This piece joins a robot's touchscreen head to the sheet-steel neck on top of its mast. People lean on the head: reckon with 80 N, forward or back, at 99 mm above the head's middle.

Use the head's middle as datum, with y up along its back. The neck is a U of 1.5 mm steel, open to the front, with 147 mm between its cheeks. Its back wall closes the space at y = 2.5. The head's flat plastic back lies against your piece and is held by four M4 screws from inside the head, at x = ±62, y = -48 and -6. Below y = -58 the head is open for a camera and cables, and your piece must not reach into that opening.

The screws are undone whenever a head is changed at a depot. 200 a year.

A forward pull is the worst case. The head levers about the lower edge, so 80 N x 156 mm is held by the upper screws 51 mm away: 245 N, or about 122 N each. The neck offers only the 1.5 mm edges of its cheeks there, which can't take a thread, so a plate goes between them.

It is 4 mm S235, laser-cut to 147 x 58 mm and welded in. Four millimetres gives an M4 thread more than five turns, enough for repeated use. The screws are 11.5 mm from the welded ends, so the plate bends little: about 21 MPa on a 25 mm wide strip.

It runs from y = -57, just short of the camera's opening, to y = 1, just under the neck's back wall. An 84 x 30 mm opening in the middle takes out 80 g. The threads are tapped after welding, so heat can't spoil them.

The part in FreeCAD (millimetres):

```python
"""Head seat."""

import FreeCAD as App
import Part
from FreeCAD import Vector

SIDES = (1, -1)  # left, right


def pair(x, *ys):
    """Points on both sides of the middle."""
    return [(s * x, y) for s in SIDES for y in ys]


MAST_W = 150
MAST_T = 1.5
HEAD_NOTCH = (118, -58)
HEAD_SEAT_T, HEAD_SCREWS = 4, pair(62, -48, -6)


def block(xs, ys, zs):
    return Part.makeBox(xs[1] - xs[0], ys[1] - ys[0], zs[1] - zs[0],
                        Vector(xs[0], ys[0], zs[0]))


def holes(points, d, z0, z1):
    return [Part.makeCylinder(d / 2, z1 - z0, Vector(x, y, z0)) for x, y in points]


def oblong(wide, long, r, z0, z1, at=(0, 0)):
    """Rounded rectangle between two heights."""
    x, y = at
    box = block((x - wide / 2, x + wide / 2), (y - long / 2, y + long / 2), (z0, z1))
    upright = [e for e in box.Edges if e.BoundBox.ZLength > (z1 - z0) / 2]
    return box.makeFillet(r, upright)


def make_head_seat():
    half = MAST_W / 2 - MAST_T
    part = block((-half, half), (HEAD_NOTCH[1] + 1, 1), (0, HEAD_SEAT_T))
    part = part.cut(oblong(84, 30, 6, 0, HEAD_SEAT_T, (0, -28)))
    return part.cut(holes(HEAD_SCREWS, 4, 0, HEAD_SEAT_T))


result = make_head_seat()
Part.show(result)
```
